- Middle piece of the rod that links a circuit breaker's main lever to its opening spring.
- The rod's two pins are 765 mm apart. Each sits in a fork whose M30 x 1.5 shank starts 65 mm from the pin and is 70 mm long.
- A 15 mm high lock nut goes on each shank, between fork and this piece. Each fork needs 12 mm of adjustment inward.
- Load: the spring pulls the rod with 5.8 to 19.4 kN. As opening ends, a damper takes 945 J from the contacts over 49 mm, pushing the rod with 19 kN. 10,000 operations. The rod travels 109 mm along itself and rises about 10 mm at the lever's end.
- It passes through windows in the beam's bulkheads; the nearest edge is 35 mm from its axis.
- Place: inside a closed but unsealed outdoor beam, -30 to +40 °C.
- Quantity: 300 a year.

The rod is pulled and pushed but not bent, so a plain tube with a thread in each end is enough. I saw it from S235 tube, 38.1 mm outside with a 4.8 mm wall. Its 28.5 mm bore is already the core size for M30 x 1.5, so the ends are tapped without boring. For this the tube must be cold-drawn, with its bore held between 28.4 and 28.65 mm; the wall of ordinary tube varies by 10%, which shifts the bore by up to 1 mm and spoils the thread. Zinc protects it in the damp beam.

The length is 581 mm, which puts each end 92 mm from its pin. Of the 27 mm between fork and tube the lock nut takes 15 mm and leaves 12 mm for adjustment. The shank then reaches 43 mm into the tube. The thread is 55 mm deep, so there are 12 mm inside as well.

The weakest section lies at the threads, between 30 and 38.1 mm diameter: 433 mm². The spring's 19.4 kN makes 45 MPa there, a fifth of the steel's yield. Pushed, it buckles at π² x 210,000 x 71,000 / 765² = 250 kN.

The model, in OpenSCAD:

```openscad
// Spring tube.

$fn = 96;

FORK_THREAD = 30;
MAIN_AT = [560, 430];
ROLLER_ARM = 160;
MAIN_SWING = 40;
OUTPUT_ANGLE = 90 + MAIN_SWING / 2;
LINK_D = 38.1;
LINK_WALL = 4.8;
LINK_THREAD_L = 55;
LINK_END = 92;  // from a fork's pin to the tube
OPENING_Z = 585;
OPENING_EYE = 1270;
eps = 0.01;

function polar(radius, angle, centre = [0, 0]) =
    centre + radius * [cos(angle), sin(angle)];

// the two pins of the spring link
pins = [polar(ROLLER_ARM, OUTPUT_ANGLE, MAIN_AT), [OPENING_EYE, OPENING_Z]];

length = round(norm(pins[1] - pins[0])) - 2 * LINK_END;

difference() {
    cylinder(d = LINK_D, h = length, center = true);
    cylinder(d = LINK_D - 2 * LINK_WALL, h = length + 2 * eps, center = true);
    for (end = [0, 1])
        mirror([0, 0, end])
            translate([0, 0, length / 2 - LINK_THREAD_L])
                cylinder(d = FORK_THREAD, h = LINK_THREAD_L + eps);
}
```
